The chest of a toy robot is built on this block, which sits on a square of nine studs, 4.8 mm across, 1.8 mm high and 8 mm apart, on the front of the body. Measured from the middle of that square, curved covers clip onto a like square of nine studs starting 9.6 mm in front of the body, and a side panel on each flank, with its face 12 mm from the middle, has two sockets for such studs, centred 5.6 mm in front of the body at mid-height and 8 mm above it. Tiles begin 12.1 mm above and below the middle, all of it is pressed together and pulled apart by hand, and 60,000 a year are needed for indoor use.

The block has to hold pieces on three faces while gripping the body with a fourth. ABS suits the close stud fits and the visible surface.

It is 23.8 mm square, which leaves 0.2 mm to the tiles, and 9.6 mm high. Underneath it is hollow, with 1.5 mm walls at the mouth and a 1.2 mm top. Four tubes, 6.5 mm outside, stand between the studs of the body and grip them together with the walls. The tubes are bored out, because solid posts of that size would sink the top.

Nine studs on the front take the covers. Each flank has two studs, so a panel cannot turn. They reach 13.8 mm from the middle, which puts the full 1.8 mm into the panel's sockets. These side studs cannot leave a two-plate mould, so a side core forms each pair.

The part in CadQuery (millimetres):

```python
"""Chest brick."""

import math
import cadquery as cq

U = 8
GAP = 0.2  # between neighbouring blocks
DRAFT = 0.6
SLOPE = math.tan(math.radians(DRAFT))
WALL = 1.2
STUD, STUD_H, STUD_TIGHT = 4.8, 1.8, 0.04
BRICK, BRICK_HOLE_Z = 9.6, 5.6


def drafted(d, length):
    """A post, or the core of a hole, d across at z = 0 and narrowing away from it."""
    return cq.Solid.makeCone(d / 2, d / 2 - SLOPE * length, length)


def stud_room(nx, ny, depth):
    """The hollow under a block: its walls and the tubes between them grip the studs."""
    post = U * math.sqrt(2) - STUD + STUD_TIGHT / 2
    tube = cq.Solid.makeCone(post / 2, post / 2 + SLOPE * depth, depth)
    bore = drafted(post - 2, depth)
    grid = cq.Workplane("XY").rarray(U, U, nx - 1, ny - 1)
    return (
        cq.Workplane("XY")
        .rect((nx - 1) * U + STUD - STUD_TIGHT / 2, (ny - 1) * U + STUD - STUD_TIGHT / 2)
        .extrude(depth, taper=DRAFT)
        .cut(grid.eachpoint(lambda loc: tube.moved(loc)))
        .union(grid.eachpoint(lambda loc: bore.moved(loc)))
    )


def make_chest_brick():
    """Three studs square, with two more on each flank. The body's front is at z = 0; Z points forward from it, and Y up the robot."""
    piece = (
        cq.Workplane("XY")
        .rect(3 * U - GAP, 3 * U - GAP)
        .extrude(BRICK, taper=DRAFT)
        .cut(stud_room(3, 3, BRICK - WALL))
    )
    studs = (
        cq.Workplane("XY", origin=(0, 0, BRICK))
        .rarray(U, U, 3, 3)
        .circle(STUD / 2)
        .extrude(STUD_H)
    )
    piece = piece.union(studs)
    for side in (1, -1):
        flank_studs = (
            cq.Workplane("YZ", origin=(side * (1.5 * U - 0.5), 0, BRICK_HOLE_Z))
            .pushPoints([(0, 0), (U, 0)])
            .circle(STUD / 2)
            .extrude(side * (STUD_H + 0.5))
        )
        piece = piece.union(flank_studs)
    return piece


result = make_chest_brick()
```
